The power switch of a palm-sized gadget sits on a circuit board inside its case. The user moves it from outside with a fingernail, through this cap. Datum: the rear wall's inner face and the centre of its opening, in mm.
- Wall 1.5 thick; opening 4.6 wide and 3.2 high, with a lead-in of 0.3 x 45° all round its inner edge.
- Switch lever: 1.3 wide, 0.8 high, centred 0.9 below the opening's centre, tip 1.4 inside the wall. It travels 1.5 sideways, centred on the opening, and takes about 2 N.
- Switch body: starts 2.9 inside the wall.
- Board: top face 1.6 below the opening's centre, edge 1.5 inside the wall, with a notch 5.2 wide that reaches to 2.8. From 4.1 to one side of the opening's centre, the board runs on to 0.2 from the wall.
- Case's side wall: 4.65 from the opening's centre on the other side, with a round of 0.7 into the rear wall.
- The cap goes on before the case closes and must not come out afterwards.
- The inside should stay hidden in both positions.
- 100,000 a year, for dry rooms.

The cap has three steps: a knob outside, a flange behind the wall and a socket on the lever.

The knob is 2.4 x 2.8 mm and stands 1 mm proud, enough for a fingernail. With 1.5 mm of travel it keeps 0.35 mm to each end of the opening, so the switch's own stops end the movement.

The flange is 7.4 x 4.2 mm and can't pass the opening. Shifted by 0.75 mm it reaches 2.95 mm to the short side, 0.35 mm past the lead-in's edge at 2.6 mm. A flange 6.2 mm wide would reach only 2.35 mm, 0.25 mm short of that edge, and at a slant of more than about 7° one would see past it. With this one it takes about 43°, and there the knob stands in the way.

To the long side the flange reaches 4.45 mm, 0.2 mm short of the case's side wall. Its ends are rounded by 0.5 mm on the outside, so its flat face stops at 3.95 mm, where the wall's round begins; square ends would strike that round.

One lower corner is cut out, from 3.1 mm beside the flange's centre and 1.4 mm below it, or it would strike the board where that runs on toward the wall. This leaves 0.25 mm beside the board and 0.2 mm above it. So the inside stays hidden in both positions but for the opening's lower corner on that side: there a slanting look still finds the board's edge and a slit of 0.2 mm above it. The flange is 1.2 mm thick and stays clear of the board's edge.

The socket sits 0.9 mm below centre and is 3.2 mm wide, so it moves freely in the 5.2 mm notch. Its hole is 0.04 mm smaller than the lever each way and grips it; a small chamfer helps it on.

ABS, injection moulded. The mould parts 0.5 mm behind the flange's outer face, where the rounds of its ends stop, with the knob in one half and the socket in the other. No slide is needed.

The model, in build123d:

```python
"""Switch cap. z points out of the case; the flange's outer face is on z = 0, 0.1 inside the rear wall's inner face. x runs along the travel, toward the side where the board runs on to the wall, y up."""

from build123d import *

WALL = 1.5
PLAY = 0.1  # a side, between moulded pieces
GRIP = 0.02  # a side, in push fits
PORT_Z = -9.7
KNOB = (2.4, 2.8)
KNOB_PROUD = 1
CAP_FLANGE = (7.4, 4.2, 1.2)  # wide, high, thick
FLANGE_R = 0.5  # on the outside of the flange's ends, for the round beside the rear wall
BOARD_CORNER = (3.1, -1.4)  # (x, y) beyond which the flange is cut out for the board
CAP_SOCKET = (3.2, 2.4, 1.3)  # wide, high, long; it grips the switch's lever
BOARD_TOP = PORT_Z - 1.6
SWITCH_BODY = (-1, 1.6, 6.7, 1.4)  # from and to, toward the wall; length along the travel; height
LEVER = (1.5, 1.3, 0.8)

with BuildPart() as cap:
    with BuildSketch():
        RectangleRounded(*KNOB, 0.5)
    extrude(amount=PLAY + WALL + KNOB_PROUD)
    fillet(cap.faces().sort_by(Axis.Z)[-1].edges(), 0.4)
    # The flange covers the opening's lead-in at both ends of the travel
    with BuildSketch(Plane.XZ) as section:
        Rectangle(CAP_FLANGE[0], CAP_FLANGE[2], align=(Align.CENTER, Align.MAX))
        fillet(section.vertices().group_by(Axis.Y)[-1], FLANGE_R)
    extrude(amount=CAP_FLANGE[1] / 2, both=True)
    with Locations((*BOARD_CORNER, 0)):
        Box(1, 1, CAP_FLANGE[2], align=(Align.MIN, Align.MAX, Align.MAX), mode=Mode.SUBTRACT)
    # A socket, closed all round, is pushed on to the switch's lever until that meets its floor
    lever = Pos(0, BOARD_TOP + SWITCH_BODY[3] / 2 - PORT_Z, -CAP_FLANGE[2])
    mouth = Plane(lever * Pos(0, 0, -CAP_SOCKET[2]))
    grip = [size - 2 * GRIP for size in LEVER[1:]]
    with BuildSketch(Plane(lever)):
        RectangleRounded(*CAP_SOCKET[:2], 0.5)
    extrude(amount=-CAP_SOCKET[2])
    with BuildSketch(mouth):
        Rectangle(*grip)
    extrude(amount=CAP_SOCKET[2] - PLAY, mode=Mode.SUBTRACT)
    chamfer(cap.faces().sort_by(Axis.Z)[0].inner_wires()[0].edges(), 0.15)

result = cap.part
```
